- One of two side supports for a tilting camera pod under a small quadcopter's nose. This one holds the tilt servo's output still, so that the pod turns about it.
- Datum, mm: x from the craft's mid-plane, negative on this side, y aft and z up from the tilt axis.
- Servo output: 3.0 across with a flat on top, 1.1 from the axis, ending at x −17.4 in a 0.3 mm chamfer, with a hole in its end for a 1.4 mm screw.
- Pod: its round end, radius 8.3, turns at x −13.8.
- Deck above: underside at z 12.1, with a 1.7 mm screw coming down at (−16.3, 4.4). Ribs under the deck leave a space from y −3.3 to 6.7.
- Bay walls: x −21.5 at the side, y 10.7 behind.
- Load: servo stall torque 25 N mm; the pod weighs 8 g.
- In full view, outdoors, dry.
- 50,000 a year.

The servo's stall torque is the real load; the pod's weight is under 0.1 N. A hollow ABS moulding with 1.2 mm walls is enough, and gives a clean outer face.

The visible part is a drum with the pod's 8.3 mm radius, from x −14 to −21, so it continues the pod's outline across a 0.2 mm gap. Inside, a boss has a socket with a flat. The output enters it by 3.4 mm and is keyed over 2.7 mm, as the socket's lead-in takes 0.4 mm and the output's chamfer 0.3 mm. At stall the flat's edge, 1 mm from its middle, carries about 25 N. A sunk screw from outside pulls the output against the socket's floor.

A stem rises from the drum to the deck. It is 9.8 mm long fore and aft and fits between the ribs with 0.1 mm at each end, so it can turn by no more than about 3° about its single screw. The output, screwed against the socket's floor, keeps it square to the pod. A 4 mm channel on the inner side cores the stem.

The drum draws sideways. The deck screw's hole is upright, so it needs a side pin in the tool.

CAD program (build123d, mm):

```python
"""Cheek right."""

import math
from build123d import *

WALL = 1.2
DRAFT = 1.0
GAP, LEAD_IN = 0.1, 0.3
PILOT = 1.35
SPLIT = 51.4
DECK = SPLIT - WALL
TILT_Z = 38.1
CHEEK_RING = (5.0, 5.4, 0.15)
BARREL_R = 8.3
CHEEK_X = 14.0
CHEEK_OUT = 21.0
CHEEK_FACE_R = 6.0
TRUNNION_D = 7.0
STEM, STEM_X, STEM_SCREW = (-3.2, 6.6), 18.6, (16.3, 4.4)
SERVO_SCREW_X = 19.5
SPLINE_D = 3.0
SPLINE_FLAT = 1.1
SPLINE_X = -17.4
ON_BASE = (Align.CENTER, Align.CENTER, Align.MIN)


def lean(height, angle=DRAFT):
    return height * math.tan(math.radians(angle))


def outline(points):
    face = Face(Wire.make_polygon(points))
    return face if face.normal_at().Z > 0 else Face(Wire.make_polygon(points[::-1]))


def oblong(x0, x1, y0, y1, radius=0):
    face = outline([(x0, y0), (x1, y0), (x1, y1), (x0, y1)])
    return face.fillet_2d(radius, face.vertices()) if radius else face


def slot(a, b, width):
    with BuildSketch() as shape:
        SlotCenterPoint(((a[0] + b[0]) / 2, (a[1] + b[1]) / 2), b, width)
    return shape.face()


def drafted(face, root, tip, mode=Mode.ADD, on=Plane.XY, draft=DRAFT):
    """A feature that has the face's size at its root and narrows toward its tip."""
    solid = Solid.extrude_taper(face, (0, 0, abs(tip - root)), draft) if draft else Solid.extrude(face, (0, 0, abs(tip - root)))
    add(on.offset(root) * (solid if tip > root else solid.mirror(Plane.XY)), mode=mode)


def straight(face, low, high, mode=Mode.ADD, on=Plane.XY):
    drafted(face, low, high, mode, on, 0)


def cones(spots, start, end, d_start, d_end, mode, on):
    with Locations(*(on.offset(min(start, end)).location * Pos(x, y) for x, y, *_ in spots)):
        Cone(*((d_start / 2, d_end / 2) if start < end else (d_end / 2, d_start / 2)), abs(end - start), align=ON_BASE, mode=mode)


def bosses(spots, root, tip, d, mode=Mode.ADD, on=Plane.XY):
    """Round bosses, d across at the tip, with draft toward the root."""
    cones(spots, root, tip, d + 2 * lean(abs(tip - root)), d, mode, on)


def holes(spots, low, high, d, mode=Mode.SUBTRACT, on=Plane.XY):
    with Locations(*(on.offset(min(low, high)).location * Pos(x, y) for x, y, *_ in spots)):
        Cylinder(d / 2, abs(high - low), align=ON_BASE, mode=mode)


def mouths(spots, at, inward, d, on=Plane.XY):
    """Lead-in chamfers on holes of d that open at a height, and run up (1) or down (-1) from it."""
    cones(spots, at, at + inward * (LEAD_IN + GAP), d + 2 * LEAD_IN, d - 2 * GAP, Mode.SUBTRACT, on)


def turned(profile, mode=Mode.ADD, on=Plane.XY):
    """A revolve of (radius, height) points about the plane's normal."""
    add(on * Solid.revolve(Plane.XZ * outline(profile), 360, Axis.Z), mode=mode)


def spline(d):
    """The servo output's section: round with a flat."""
    with BuildSketch() as shape:
        Circle(d / 2)
        with Locations((0, SPLINE_FLAT + (d - SPLINE_D) / 2 + 1)):
            Rectangle(d, 2, mode=Mode.SUBTRACT)
    return shape.face()


def cheek_pilot(mode):
    holes([STEM_SCREW], DECK - TILT_Z - 4.5, DECK - TILT_Z, PILOT, mode)


def cheek_drum(inset, mode):
    shoulder, face = CHEEK_OUT - (BARREL_R - CHEEK_FACE_R) - 0.4 * inset, CHEEK_OUT - inset
    turned([(0, CHEEK_X), (BARREL_R - inset, CHEEK_X), (BARREL_R - inset - GAP, shoulder), (CHEEK_FACE_R - 0.4 * inset, face), (0, face)], mode, Plane.YZ)


def cheek_channel(mode):
    drafted(oblong(-2, 2, 2.8, DECK - TILT_Z + 1), CHEEK_X, STEM_X - 1.1, mode, Plane.YZ)


def servo_counterbore(mode):
    bosses([(0, 0)], CHEEK_OUT + 1, SERVO_SCREW_X, 3.0, mode, Plane.YZ)


def cheek(driven):
    top, back = DECK - TILT_Z, CHEEK_OUT - WALL
    with BuildPart() as piece:
        cheek_drum(0, Mode.ADD)
        fillet(piece.edges().filter_by(GeomType.CIRCLE).sort_by(Axis.X)[1:], 1.0)
        drafted(oblong(*STEM, 3, top), CHEEK_X, STEM_X, on=Plane.YZ)
        cheek_drum(WALL, Mode.SUBTRACT)
        inner, outer, deep = CHEEK_RING
        turned([(inner, CHEEK_OUT), (inner + GAP, CHEEK_OUT - deep), (outer - GAP, CHEEK_OUT - deep), (outer, CHEEK_OUT)], Mode.SUBTRACT, Plane.YZ)
        bosses([(0, 0)], back, CHEEK_X, SPLINE_D + 2.6 if driven else TRUNNION_D + 2.2, on=Plane.YZ)
        if driven:  # the servo's output is keyed by its flat and screwed against the socket's floor
            straight(spline(SPLINE_D + GAP), CHEEK_X, -SPLINE_X, Mode.SUBTRACT, Plane.YZ)
            mouths([(0, 0)], CHEEK_X, 1, SPLINE_D + GAP, Plane.YZ)
            holes([(0, 0)], -SPLINE_X, CHEEK_OUT, 1.6, on=Plane.YZ)
            servo_counterbore(Mode.SUBTRACT)
        else:
            bosses([(0, 0)], CHEEK_X, back, TRUNNION_D + GAP, Mode.SUBTRACT, Plane.YZ)
            straight(slot((0.3, -2), (0.3, 2), 1.0), CHEEK_OUT - 0.25, CHEEK_OUT, Mode.SUBTRACT, Plane.YZ)
        cheek_channel(Mode.SUBTRACT)
        cheek_pilot(Mode.SUBTRACT)
    return piece.part


part = cheek(True)
hand = -1

with BuildPart() as piece:
    add(part)
    if hand < 0:
        mirror(about=Plane.YZ, mode=Mode.REPLACE)

result = piece.part
```
